- Upper or lower side of a small steel box that slides on a 35 mm square bar and carries a suction cup beside it.
- Datum: the bar's middle; x across the bar.
- The box's two side plates are 5 mm thick, 50 mm long along the bar, with inner faces at x ±17.8. They hold the upper and lower sides 39.6 mm apart.
- The cup's stem runs in a steel sleeve, 30 mm outside, at x 38, which passes through both sides and must be rigid with them.
- A clamping lever with an M8 thread, at x 0, presses a loose 4 mm gib on the bar from below, so that the box's upper side lies on the bar.
- Worst load: 2.45 kN at the glass, 158 mm above the bar's middle, in any direction along the glass.
- Outdoor use. 240 a year.

The load tips the sleeve in the box's upper and lower side, whose middles are 49.6 mm apart. It acts 185 mm above the lower one's middle, so the upper one takes 2.45 kN x 185 / 49.6 = 9.1 kN in its own plane. Beside the sleeve's hole 19.7 mm of width is left; at 10 mm thickness that is 46 MPa, easy for S355.

Ten millimetres also gives the lever's M8 thread its full length in the plate, without a nut.

The outline is 50 mm wide, like the side plates, and runs from x -30 to 63. That leaves 7 mm outside the far side plate for a weld and about 10 mm of metal beyond the sleeve. The 30.3 mm hole lets the sleeve slip in before welding.

Both sides of the box use the same piece. The upper one's lever hole stays empty, and the shop cuts one flat shape by laser.

The model, in FreeCAD:

```python
"""Slider jaw. Two jaws and two side plates are welded into a box round the bar; the lever screws through the lower jaw.
Drawn with its underside at z 0, which lies 17.5 above the bar's middle in the upper jaw and 32.1 below it in the lower one."""

import FreeCAD as App
import Part
from FreeCAD import Vector

JAW_T = 10
JAW_HALF = 25
JAW_BACK = -30
STEM_X = 38
SLEEVE_D = 30

jaw = Part.makeBox(STEM_X + JAW_HALF - JAW_BACK, 2 * JAW_HALF, JAW_T, Vector(JAW_BACK, -JAW_HALF, 0))
jaw = jaw.makeFillet(3, [e for e in jaw.Edges if e.BoundBox.ZLength > JAW_T / 2])
jaw = jaw.cut(Part.makeCylinder((SLEEVE_D + 0.3) / 2, JAW_T, Vector(STEM_X, 0, 0)))
jaw = jaw.cut(Part.makeCylinder(8 / 2, JAW_T))

result = jaw
Part.show(result)
```
